- Hangs a balancer's control head from its rope block, and lets the head be turned by hand, two turns either way.
- Datum: underside of the thrust bearing; up is positive.
- Bearing 51104, 20 × 35 × 10 mm, rests on the stem from 0 to 10 mm. A plain bush, 20.04 mm in bore, follows from 10 to 20 mm.
- Block: two cheeks 16 mm apart, lower edges at 62.5 mm. An M10 bolt crosses them at 74.5 mm.
- A sheave turns between the cheeks, its rim down to 85.5 mm.
- Below the bearing: a 35 mm opening, then a roof at −8 mm with a 27 mm hole, and in that hole another part's end at −8.5 mm.
- Load: 1,270 N downward, in the only path that holds the load.
- 500 a year; damp workshop air.

If this piece breaks, the load falls, so it is one piece of 42CrMo4 with no thread or weld in the load path. It is turned from bar and blackened.

The head at the bottom is 32 mm across and 7 mm thick. It supports the bearing's lower washer, passes the 35 mm opening and stays 1 mm above the roof and 1.5 mm above the part's end in the roof's hole. The shank is 19.96 mm, a running fit in the bush.

At the top two flats leave a tongue 16 mm thick, which fits between the cheeks and stops the stem turning in the block. The flats begin 2 mm below the cheeks' edges. The cross hole is 10.2 mm, and the stem ends 10 mm above its centre, 1 mm short of the sheave's rim.

The weakest section is beside that hole: about 117 mm², so 1,270 N gives 11 MPa. The bearing and bush set the diameter, not the stress.

The model, in FreeCAD:

```python
"""Swivel stem. The brief's datum, the underside of the thrust bearing, lies at z = 4.5 here; up is +z."""

import FreeCAD as App
import Part
from FreeCAD import Vector

T51104 = (20, 35, 10)
RUN = 0.08
LEAD = 0.5  # lead-in chamfer
BLOCK_Z = -157
BLOCK_GAP = 16
STEM_BOLT = -60
HEAD_Z = -296
SHELL_IN = 3.5
SHELL_TOP = -SHELL_IN
TOP_PLATE = (72, 116, 4)
SWIVEL_ROOM = 14
SWIVEL_Z = SHELL_TOP + TOP_PLATE[2]
STEM_HEAD, STEM_EYE, STEM_FLAT, STEM_BORE = (32, 7), 10, 24, 10.2


def section(points):
    """Half the section of a round piece: (diameter, z)."""
    corners = [Vector(d / 2, 0, z) for d, z in points]
    return Part.Face(Part.makePolygon(corners + corners[:1]))


def stepped(steps, start):
    """Outline of a shaft from (diameter, end) steps, with a lead-in on every outer corner."""
    points, sizes = [], [0] + [d for d, _ in steps] + [0]
    for k, (d, end) in enumerate(steps):
        first, last = min(LEAD, (d - sizes[k]) / 5), min(LEAD, (d - sizes[k + 2]) / 5)
        points += [(d - 2 * first, start), (d, start + first)] if first > 0 else [(d, start)]
        points += [(d, end - last), (d - 2 * last, end)] if last > 0 else [(d, end)]
        start = end
    return points


def solid(outline):
    return [(0, outline[0][1]), *outline, (0, outline[-1][1])]


THRUST_Z = SWIVEL_Z + SWIVEL_ROOM - T51104[2]
STEM_HOLE = BLOCK_Z + STEM_BOLT - HEAD_Z
STEM = stepped([(STEM_HEAD[0], THRUST_Z), (T51104[0] - RUN / 2, STEM_HOLE + STEM_EYE)], THRUST_Z - STEM_HEAD[1])

stem = section(solid(STEM)).revolve(Vector(0, 0, 0), Vector(0, 0, 1), 360)
for side in (-1, 1):
    corner = Vector(side * (BLOCK_GAP / 2 + 5) - 5, -T51104[0] / 2, STEM_HOLE + STEM_EYE - STEM_FLAT)
    stem = stem.cut(Part.makeBox(10, T51104[0], STEM_FLAT, corner))
stem = stem.cut(Part.makeCylinder(STEM_BORE / 2, BLOCK_GAP, Vector(-BLOCK_GAP / 2, 0, STEM_HOLE), Vector(1, 0, 0)))

result = stem
Part.show(result)
```
